- Takes the torque from a small gearmotor to the gear that turns a desk robot's head. The head needs a 4:1 reduction.
- Datum: the motor's front face, z 0, on its shaft; mm.
- Shaft: 3 across, 2.5 over its flat. The flat runs from z 1 to the end at z 10.
- Bracket on the motor's face: top at z 1.5. On it are two screw heads, 3.2 across and 1.3 high, centred 4.5 either side of the shaft.
- Fixed post facing the shaft's end: z 10.3, 4 across.
- Gear: acetal, 72 teeth, module 0.5, 20°; its teeth lie from z 5.5 to 9.5; axis 22.6 away.
- Cam on top of the gear, on the same axis: z 9.5 to 12, with a radius of 17 wherever it passes the pinion.
- Torque: 0.045 N·m steady. A clutch at the head limits it to 0.063 N·m when someone twists the head.
- Speed: 60 rpm at most, in both directions, without oil.
- One per robot, 1,000 a year.

The ratio fixes 18 teeth. At module 0.5 the pitch diameters are 9 and 36 mm, which puts the axes 22.5 mm apart; the given 22.6 mm leaves a little room in the mesh.

I mould it in nylon, which runs dry against acetal with less wear than acetal on acetal. At 0.063 N·m the tooth force is 0.063/0.0045 = 14 N. Over 4 mm of contact that is 14/(4 × 0.5 × 0.31) = 23 MPa at the root, which nylon stands for an occasional twist.

The teeth run from z 4.5 to 10, past the gear at both ends. Below them the screw heads leave only 2.9 mm beside the axis, so a hub 5 mm across goes down between them to z 1.8. It lengthens the grip on the shaft to nearly 8 mm.

The D-shaped bore is 0.06 mm tight on the round, with a lead-in. If the press fit creeps, bracket and post still hold the pinion within 0.3 mm either way.

CAD program (FreeCAD, mm):

```python
"""Pinion. Here z = 0 is the underside of the teeth, 4.5 above the motor's front face."""

import math
import FreeCAD as App
import Part
from FreeCAD import Vector

DRAFT = 0.7
GEAR_MOTOR_MICRO_SHAFT = 3  # shaft diameter
GEAR_MOTOR_MICRO_FLAT = 2.5  # shaft over its flat
GEAR_MOTOR_MICRO_SHAFT_L = 10  # shaft length from the front
MODULE = 0.5
PINION_TEETH = 18
PINION_T = 5.5
BACKLASH = 0.1
PINION_HUB_D = 5
PINION_FLOAT = 0.3
PINION_TIGHT = 0.06
MOTOR_Z = 192
MOTOR_SHAFT = GEAR_MOTOR_MICRO_SHAFT
MOTOR_FLAT = GEAR_MOTOR_MICRO_FLAT
BRACKET_T = 1.5
PINION_Z = MOTOR_Z + GEAR_MOTOR_MICRO_SHAFT_L - PINION_T
UP = Vector(0, 0, 1)


def sin(a):
    return math.sin(math.radians(a))


def cos(a):
    return math.cos(math.radians(a))


def tan(a):
    return math.tan(math.radians(a))


def pin(at, way, d, length, draft=DRAFT):
    """A boss or core pin: d across at its tip, and widening by its draft along way."""
    return Part.makeCone(d / 2, d / 2 + length * tan(draft), length, at, way)


def gear_outline(teeth):
    """Involute teeth of 20 degrees, one of them on the x axis."""
    pitch = MODULE * teeth / 2
    base, root, tip = pitch * cos(20), pitch - 1.25 * MODULE, pitch + MODULE
    involute = lambda r: math.degrees(math.sqrt(max((r / base) ** 2 - 1, 0)) - math.acos(min(base / r, 1)))
    half = lambda r: 90 / teeth - math.degrees(BACKLASH / 4 / pitch) + involute(pitch) - involute(r)
    at = lambda r, a: Vector(r * cos(a), r * sin(a), 0)
    edges = []
    for k in range(teeth):
        a, b = 360 * k / teeth, 360 * (k + 1) / teeth
        edges += [
            Part.Arc(*[at(r, a - half(r)) for r in (root, pitch, tip)]).toShape(),
            Part.LineSegment(at(tip, a - half(tip)), at(tip, a + half(tip))).toShape(),
            Part.Arc(*[at(r, a + half(r)) for r in (tip, pitch, root)]).toShape(),
            Part.LineSegment(at(root, a + half(root)), at(root, b - half(root))).toShape(),
        ]
    return Part.Face(Part.Wire(edges))


hub = PINION_Z - MOTOR_Z - BRACKET_T - PINION_FLOAT
pinion = gear_outline(PINION_TEETH).extrude(UP * PINION_T)
pinion = pinion.fuse(pin(Vector(0, 0, -hub), UP, PINION_HUB_D, hub)).removeSplitter()

# D bore for the N20's shaft: the flat drives, and a light press takes up the play
bore_r = (MOTOR_SHAFT - PINION_TIGHT) / 2
flat_y = MOTOR_FLAT - MOTOR_SHAFT / 2
flat_x = math.sqrt(bore_r ** 2 - flat_y ** 2)
left, right = Vector(-flat_x, flat_y, -hub), Vector(flat_x, flat_y, -hub)
bore = Part.Face(Part.Wire([
    Part.Arc(left, Vector(0, -bore_r, -hub), right).toShape(),
    Part.LineSegment(right, left).toShape(),
]))
pinion = pinion.cut(bore.extrude(UP * (hub + PINION_T)))

# lead-in
pinion = pinion.cut(Part.makeCone(MOTOR_SHAFT / 2 + 0.3, MOTOR_SHAFT / 2 - 0.7, 1, Vector(0, 0, -hub)))

result = pinion.removeSplitter()
Part.show(result)
```
